- Last gear of a robot's track drive, fixed on the hollow hub of the driving wheel.
- Datum: z along the hub, outward from the robot's middle.
- Hub: 25 mm diameter, with a keyway that is open at its inner end. The 4 x 4 x 12 mm round-ended key lies from z = 86 to 98, and its top is 14 mm from the axis. It is glued into the gear before the hub comes, as it would not pass the outer bearing.
- Bearings: two 6805, facing each other at z = 84.5 and 99.5. Their inner rings are 28.8 mm across and must be held apart.
- Mating gear: hardened steel, 50 teeth, module 1, 20 degrees, face from z = 88 to 96, centre 52 mm away.
- Before the hub is pushed through, the gear must rest by itself in a fixed 34 mm collar that ends at z = 87.6.
- 380 rpm; 4 N m rated, 12 N m peak, both ways. Closed, dry hull.
- Quantity: 400 a year.

A centre distance of 52 mm with 50 teeth on the other gear leaves 54 teeth here. At 12 N m the tooth force is 12 / 0.027 = 444 N. Over an 8 mm face that is about 135 MPa at the root (form factor 0.41), which 7075-T6 carries at a third of steel's weight. Hard anodising protects the flanks against the steel gear.

The blank is turned, hobbed, and broached for the key. The key's side is pressed with 960 N over about 12 mm², or 80 MPa.

The gear is also the spacer between the bearings. Its sleeve is exactly 15 mm long, and both ends are turned down to 28.5 mm so that they touch only the inner rings. The keyway reaches 14.3 mm from the axis and slits both ends, whose radius is 14.25 mm. They still hold the bearings apart, and the key's straight sides press only on the toothed part. A 33.4 mm shoulder beside the teeth sits loosely in the 34 mm collar. It holds the gear near its place until the hub comes through, and then runs clear.

CAD program (CadQuery, mm):

```python
"""Track gear."""

import math
import cadquery as cq

BOTH = (-1, 1)
LEAD_IN = 0.4
MODULE = 1
GEAR_TEETH = 54
BACKLASH = 0.12
GEAR_D = MODULE * (GEAR_TEETH + 2)
TRACK_GEAR = (84.5, [(28.5, 85), (33.4, 88), (GEAR_D, 96), (28.5, 99.5)], [(25.02, 99.5)])
GEAR_KEYWAY = (4, 14.3)


def polar(radius, angle):
    return radius * math.cos(math.radians(angle)), radius * math.sin(math.radians(angle))


def half_section(steps):
    """The corners (radius, z) of a turned piece, with a lead-in on every convex edge that has room for it."""
    start, outside, bore = steps
    sides = []
    for side in (outside, bore):
        ends = [start] + [z for _, z in side]
        sides.append([(d / 2, z) for k, (d, _) in enumerate(side) for z in ends[k:k + 2]])
    corners, points = sides[0] + sides[1][::-1], []
    for a, b, c in zip(corners[-1:] + corners, corners, corners[1:] + corners[:1]):
        convex = (b[0] - a[0]) * (c[1] - b[1]) > (b[1] - a[1]) * (c[0] - b[0])
        if convex and min(math.dist(a, b), math.dist(b, c)) > 2 * LEAD_IN:
            points += [tuple(q + (p - q) * LEAD_IN / math.dist(end, b) for p, q in zip(end, b)) for end in (a, c)]
        else:
            points.append(b)
    return points


def turned(steps):
    return cq.Workplane("XZ").polyline(half_section(steps)).close().revolve(360, (0, 0), (0, 1))


def teeth(module, count, z, length, shift=0):
    """Involute teeth of 20 degrees, with a tooth on +x; shift is in modules."""
    pitch = module * count / 2
    base, tip, root = pitch * math.cos(math.radians(20)), pitch + (1 + shift) * module, pitch + (shift - 1.25) * module
    thicker = 2 * shift * module * math.tan(math.radians(20)) - BACKLASH
    unrolled = lambda r: math.degrees(math.tan(math.acos(base / r)) - math.acos(base / r))
    half = lambda r: 90 / count + math.degrees(thicker / 2 / pitch) + unrolled(pitch) - unrolled(max(r, base))
    shape = cq.Workplane("XY", origin=(0, 0, z)).moveTo(*polar(root, -half(root)))
    for k in range(count):
        up, down = ([polar(r, k * 360 / count + way * half(r)) for r in (root, root + (tip - root) / 1.8, tip)] for way in BOTH)
        shape = shape.threePointArc(up[1], up[2]).lineTo(*down[2]).threePointArc(down[1], down[0])
        if k < count - 1:
            shape = shape.lineTo(*polar(root, (k + 1) * 360 / count - half(root)))
    return shape.close().extrude(length)


start, length = TRACK_GEAR[0], TRACK_GEAR[1][-1][1] - TRACK_GEAR[0]
keyway = cq.Workplane("XY", origin=(0, 0, start)).box(
    GEAR_KEYWAY[1], GEAR_KEYWAY[0], length, centered=(False, True, False)
)

result = turned(TRACK_GEAR).intersect(teeth(MODULE, GEAR_TEETH, start, length)).cut(keyway)
```
